A cylinder that pushes a mower's cutting head sideways is held at its barrel end by this part, which stands on a steel sleeve, 100 mm in diameter and 165 mm long, lying across the machine. From the middle of the sleeve's inner end, the cylinder's pin is 110 mm outward, 80 mm up, and runs lengthwise; the eye has a 20 mm bore, is 25 mm wide, and its centre plane lies 87.5 mm behind the sleeve's axis. The barrel, 50 mm in diameter, begins 28 mm inward of the pin and must stay clear. The cylinder works with up to 15 kN both ways, in dust and wet, on 150 machines a year.

The eye's front face is 75 mm behind the sleeve's axis and the sleeve's back is at 50, so a flat plate 25 mm thick just fills the space. It is laser-cut from S355, and welded to the sleeve along a foot 100 mm long.

That thickness also carries the pin. An M20 bolt through the eye screws into a tapped hole in the lug and needs no nut in front, where the sleeve is near.

The barrel overlaps the plate's thickness, so the inner side steps down: a neck 48 mm wide rises to the pin, and the foot's shoulder slopes away under the barrel. At the foot of the neck, 28 mm below the pin's axis, 15 kN bend it with 44 MPa. The pin's overhang adds about 50 MPa of twist.

The part in OpenSCAD (millimetres):

```openscad
// Barrel lug. x points outward, y forward and z up; the middle of the sleeve's inner end is at (165, 1650, 345).

$fn = 96;

GUIDES = [[1650, 345], [1650, 195]];
SHIFT_Z = 425;
SHIFT_PINS = [275, -490];
SHIFT_LUG_Y = [1575, 1600];

x = SHIFT_PINS[0];
low = GUIDES[0][1] - 25;
top = SHIFT_Z + 25;

// Rounds the outer corners to radius outer and the inner ones to radius inner.
module rounded(outer, inner) {
    offset(r = outer) offset(delta = -outer)
        offset(r = -inner) offset(delta = inner)
            children();
}

// An outline, seen along the y axis, extruded from a to b on it.
module prism_y(a, b) {
    translate([0, max(a, b), 0])
        rotate([90, 0, 0])
            linear_extrude(height = abs(b - a))
                children();
}

module shift_lug(points, x) {
    prism_y(SHIFT_LUG_Y[0], SHIFT_LUG_Y[1])
        difference() {
            rounded(12, 6) polygon(points);
            translate([x, SHIFT_Z]) circle(d = 20);
        }
}

shift_lug([
    [x - 76, low],
    [x + 24, low],
    [x + 24, top],
    [x - 24, top],
    [x - 24, SHIFT_Z - 28],
    [x - 76, low + 55]
], x);
```
